- Needed: 60,000 a year, two in each pool robot. It is the plain bearing between a fixed plastic stub and a front track wheel.
- Datum: the wheel hub's inner face; positive outward, mm.
- Stub: 26.6 across at −3, tapering to 26.0 at its end, +29. A notch in that end is 4 wide and 5 deep; the retaining disc's key fills its outer 2.3.
- Wheel: acetal; bore 31.3 at the inner face, 30.8 at +28.7; hub 37 across.
- Behind the wheel, ribs of the chassis end at −3.5. The retaining disc closes the stub at +29.
- Load: up to 115 N from the track and 152 N from the drive gear; 27 rpm, both ways.
- Pool water with fine grit, no grease.

The wheel should wear against a cheap part, not against the chassis. So the bush must stand still on the stub while the wheel turns on it.

At worst 267 N acts on 31 × 28 mm, which is 0.31 MPa, at 0.04 m/s. That is little for a plastic bearing in water, and a moulding needs no machining afterwards. But the wheel is acetal, and acetal without grease wears fast against itself, with grit all the more. So the bush must not be acetal too: mould it in PBT, which runs well on acetal and hardly swells in water. How long this pair lasts in gritty water is still to be tested.

The bore follows the stub's taper with 0.25 mm of play, and the outside tapers with the wheel's bore and leaves 0.35 mm for water and grit. About 2 mm of wall remains. A 38 mm flange, 2.3 mm thick, takes the wheel's side thrust and stays clear of the ribs.

A small key inside the outer end drops into the stub's notch. It stops rotation, and it rests on the notch's floor, which sets the bush's depth. It is 2.4 mm long, so the disc's key still fits above it.

CAD program (FreeCAD, mm):

```python
"""Front bush."""

import FreeCAD as App
import Part
from FreeCAD import Vector
from math import radians, tan

DRAFT = 0.6
TRACK_Y = 168
STUB_D = 26
STUB_END = 197
FRONT_BUSH_D = 31
HUB_D = 37
CHEEK_OUT = 154


def box(x0, x1, y0, y1):
    """The corners of a rectangle."""
    return [(x0, y0), (x1, y0), (x1, y1), (x0, y1)]


def prism(corners, z0, z1, draft=DRAFT):
    """An extrusion of a rectangle from z0 that narrows toward z1."""
    (x0, y0), (x1, y1) = corners[0], corners[2]
    inset = abs(z1 - z0) * tan(radians(draft))
    narrowed = box(x0 + inset, x1 - inset, y0 + inset, y1 - inset)
    wires = []
    for outline, z in ((corners, z0), (narrowed, z1)):
        points = [Vector(x, y, z) for x, y in outline]
        wires.append(Part.makePolygon(points + points[:1]))
    return Part.makeLoft(wires, True, True)


def peg(d, z0, z1, draft=DRAFT):
    """A round pin or hole, d across at z0, that narrows toward z1."""
    height = abs(z1 - z0)
    return Part.makeCone(d / 2, d / 2 - height * tan(radians(draft)), height,
                         Vector(0, 0, z0), Vector(0, 0, 1 if z1 > z0 else -1))


def stub_d(y):
    return STUB_D + 0.9 - 2 * (y - CHEEK_OUT + 1) * tan(radians(DRAFT))


end = STUB_END - TRACK_Y
bush = peg(HUB_D + 1, -0.3, -2.6, 2).fuse(peg(FRONT_BUSH_D, -1, end, 0.5)).removeSplitter()
bush = bush.cut(peg(stub_d(TRACK_Y - 3) + 0.25, -3, end))
bush = bush.fuse(prism(box(10.6, 14, -1.7, 1.7), end - 5, end - 2.6, 1))  # keys into the stub's notch

result = bush.removeSplitter()
Part.show(result)
```
